- Closes the rear end of a felt pen for good and keeps its ink reservoir in place.
- Datum: the end face of the barrel, which is polypropylene, 8.2 mm outside. Its bore is 6.6 mm and straight for the first 5 mm; deeper in, it narrows by 0.55 degrees a side.
- The reservoir is a fibre rod, 4 mm across, whose end stands level with the barrel's end face and has a 0.5 mm chamfer. It must stay within 0.5 mm of the axis and must not slide out.
- The pen is shaken at 100 Hz; the 1.3 g rod then pushes with less than 0.1 N.
- Children handle this end: no sharp edge, and nothing wider than the barrel.
- 90,000 a year.

The load is tiny, so the job is a lasting grip in a 6.6 mm bore. At 90,000 a year I mould it in PP.

A 5 mm spigot fills the straight part of the bore. Two rings, each 1.2 mm wide and 6.8 mm across, press in by 0.2 mm; between them the spigot is 6.5 mm, so only the rings rub. The tip tapers to 6.2 mm to find the bore.

The spigot is hollow, 4.8 mm at its mouth and 4.6 mm at the floor, so the 4 mm rod can stray 0.4 mm at most. The floor lies level with the barrel's end and stops the rod. The hollow also frees the part from its mould: its pin draws first, the wall can give inward, and the lower ring strips out over 0.3 mm in 6.8, or 4.4%.

The head is 1 mm thick and 8.2 mm across, flush with the barrel, with its edge rounded to 0.5 mm.

The part in CadQuery (millimetres):

```python
"""End plug. Its own z = 0 is the shoulder that seats on the barrel. The spigot has two retaining rings, and its hollow centres the ink core."""

import cadquery as cq

PEN_D = 8.2
PEN_BORE = 6.6
SPIGOT_L = 5  # of the plug in the barrel
SPIGOT_BORE, SPIGOT_DRAFT = 4.8, 0.1  # its hollow, and its draft
PRESS = 0.2  # the plug's rings are this much larger than the barrel's bore
LEAD_IN = 0.3
PLUG_HEAD = 1
RING_W, RING_H = 1.2, 0.15  # the plug's two retaining rings

ring, last = (PEN_BORE + PRESS) / 2, 2 * LEAD_IN - SPIGOT_L
floor, crown = (SPIGOT_BORE / 2 - SPIGOT_DRAFT, 0), (PEN_D / 2, PLUG_HEAD)
points = [(SPIGOT_BORE / 2, -SPIGOT_L), (ring - LEAD_IN, -SPIGOT_L), (ring, last), (ring, last + RING_W), (ring - RING_H, last + RING_W + LEAD_IN),
          (ring - RING_H, -RING_W - LEAD_IN), (ring, -RING_W), (ring, 0), (PEN_D / 2, 0), crown, (0, PLUG_HEAD), (0, 0), floor]
section = (
    cq.Sketch()
    .polygon(points + points[:1])
    .vertices(cq.selectors.NearestToPointSelector((*floor, 0)) + cq.selectors.NearestToPointSelector((*crown, 0)))
    .fillet(PLUG_HEAD / 2)
    .reset()
)
plug = cq.Workplane("XZ").placeSketch(section).revolve(360, (0, 0, 0), (0, 1, 0))

result = plug
```
